Please design the crank for a hand-held fire blower. People pull it out for packing, then plug it back in any way round.

Take the drive hub's outer face as zero. The hub is 10.6 mm across, with a square socket of 6.15 mm at the mouth, tapering 0.6° per side, 12 mm deep. Two opposite spring tongues carry 0.43 mm barbs, whose tips lie 8.7 mm deep; they should draw the crank home. The blower's cover lies 0.7 mm below the hub's face.

At the other end, a loose sleeve 23 mm long turns on the crank, parallel to the hub's axis. Its bore narrows from 4.6 mm at the inner end to 4.1 mm at the outer, with a 45° countersink, 5.4 mm wide, at the inner end. It must snap on and stay on.

Steady torque is about 0.08 N m, with no more than 5 N at the hand. A jam brings 30 N at the sleeve, and the gears behind bear 1.2 N m. We make 200,000 a year.

1.2 N m at 30 N allows a 40 mm throw, which needs only about 2 N in steady use.

The peg is a 6 mm square, 10 mm long, with the socket's taper and 0.15 mm of play. Each face has a 0.46 mm notch, so it latches any way round. The notches sit 0.04 mm high, so the barbs keep pulling the 9 mm shoulder onto the hub.

The arm is 6.8 mm round. Solid, it would sink as it cools, so four 1.8 mm wide pockets core it from one side. In a jam the cored section sees about 1,300 N mm / 22 mm³ = 59 MPa, which calls for PA6-GF30. The notches see more and need a jam test. Parted in the plane of its bends, the crank needs no slides.

The sleeve's pin tapers from 4.4 to 3.9 mm. Its slit tip is 4.8 mm wide one way: it squeezes through the 4.1 mm bore, then springs out and keeps the sleeve on.

CAD program (CadQuery, mm):

```python
"""Crank. Z points outward, and the hub's outer face, the brief's zero, lies at Z = 28.2 (HUB_Z)."""

from math import atan2, degrees, hypot, radians, sqrt, tan
import cadquery as cq

DRAFT = 1
PIN_DRAFT = 0.6
PLAY = 0.2
HUB_Z = 28.2
PEG = 6
PEG_L = 10
BARB, LATCH_Z, LEAD_IN, LET_GO, LATCH_PRELOAD = 0.45, 19.2, 30, 53, 0.04  # they draw the peg home, any way round, and hold about 20 N
SHOULDER_D, STEM_D, BALL_D, BALL_Z = 9, 6.6, 7.4, 32.5
THROW, ARM_D, ELBOW_Z = 40, 6.8, 39.5
ARM_POCKETS, ARM_POCKET_W, ARM_RIB, PEG_POCKETS = 4, 1.8, 1.6, (22.6, 26)  # cored from one side, as a solid arm would sink
KNOB_Z = 43.3
KNOB_L = 23
CRANK_PIN_D, PIN_ROOT, TIP_BARB = 4.4, 0.4, 0.45
SLIT, SLIT_L = 1.1, 10  # the round tip is slit and a little oval, so that the knob snaps over it


def cone(d, z0, z1, draft=DRAFT, edge=0):
    """A boss or hole of diameter d at z0 that narrows by its draft toward z1, where its edge may be rounded."""
    boss = cq.Workplane("XY", origin=(0, 0, z0)).circle(d / 2).extrude(z1 - z0, taper=draft)
    if edge:
        boss = boss.faces(">Z").edges().fillet(edge)
    return boss


def rod(d, z0, z1):
    """A round bar without draft, for the stem."""
    return cone(d, z0, z1, 0)


def barbs(depth, width):
    """The barbs on the socket's tongues; deeper, the notches in the peg."""
    tip_z = LATCH_Z + depth / tan(radians(LET_GO))
    return (
        cq.Workplane("XZ")
        .polyline([(PEG / 2, LATCH_Z), (PEG / 2, tip_z + depth / tan(radians(LEAD_IN))), (PEG / 2 - depth, tip_z)])
        .close()
        .extrude(width / 2, both=True)
        .mirror("YZ", union=True)
    )


def crank_pockets():
    """Coring that keeps the crank's walls even, along its arm and in its peg."""
    rise = ELBOW_Z - BALL_Z
    pitch = (hypot(THROW, rise) + ARM_POCKET_W + ARM_RIB) / ARM_POCKETS
    depth = SHOULDER_D / 2 + 0.4
    side = cq.Workplane("XZ", origin=(0, SHOULDER_D / 2 + 0.1, 0))
    arm_pockets = (
        side.transformed(rotate=(0, 0, degrees(atan2(rise, THROW))), offset=(THROW / 2, BALL_Z + rise / 2, 0))
        .rarray(pitch, 1, ARM_POCKETS, 1)
        .slot2D(pitch - ARM_RIB, ARM_POCKET_W)
        .extrude(depth, taper=2)
    )
    peg_pockets = side.pushPoints([(0, z) for z in PEG_POCKETS]).circle(ARM_POCKET_W / 2).extrude(depth, taper=2)
    return arm_pockets.union(peg_pockets)


ball, elbow = cq.Vector(0, 0, BALL_Z), cq.Vector(THROW, 0, ELBOW_Z)
root, barb = KNOB_Z - PLAY, KNOB_Z + KNOB_L + PLAY
r, pin = BALL_D / 2, CRANK_PIN_D / 2
neck = pin - KNOB_L * tan(radians(PIN_DRAFT))

crank = (
    cq.Workplane(cq.Plane((0, 0, HUB_Z), (1, 0, 0), (0, 0, -1)))
    .sketch()
    .rect(PEG, PEG)
    .vertices()
    .fillet(0.5)
    .finalize()
    .extrude(PEG_L, taper=PIN_DRAFT)
    .faces("<Z")
    .edges()
    .chamfer(0.3)
)
notches = barbs(BARB + 0.1, PEG).translate((0, 0, LATCH_PRELOAD))
for angle in (0, 90):  # a notch in each of the four faces
    crank = crank.cut(notches.rotate((0, 0, 0), (0, 0, 1), angle))

arm = cq.Workplane(cq.Plane(ball, normal=elbow - ball)).circle(ARM_D / 2).extrude((elbow - ball).Length)
crank = (
    crank.union(cone(SHOULDER_D, HUB_Z, HUB_Z + 1.3, 20))
    .union(rod(STEM_D, HUB_Z, BALL_Z))
    .union(cq.Workplane("XZ", origin=(0, 0, BALL_Z)).sphere(r))
    .union(arm)
)

# elbow and knob pin
knob_pin = (
    cq.Workplane("XZ", origin=(THROW, 0, 0))
    .moveTo(0, ELBOW_Z - r)
    .threePointArc((r * sqrt(0.5), ELBOW_Z - r * sqrt(0.5)), (r, ELBOW_Z))
    .lineTo(r, root)
    .lineTo(pin + PIN_ROOT, root)
    .lineTo(pin, root + PIN_ROOT)
    .lineTo(neck, barb)
    .lineTo(0, barb)
    .close()
    .revolve(360, (0, 0, 0), (0, 1, 0))
)
crank = crank.union(knob_pin)

tip = cone(2 * neck, barb, barb + 1.4 + neck, 0, edge=neck - 0.1)
for x in (THROW - TIP_BARB, THROW + TIP_BARB):  # each half of the tip passes the knob's bore when pressed in
    crank = crank.union(tip.translate((x, 0, 0)))

slit = cq.Workplane("XZ").center(THROW, barb).slot2D(2 * SLIT_L, SLIT, 90).extrude(CRANK_PIN_D, both=True)
crank = crank.cut(slit).cut(crank_pockets())

result = crank
```
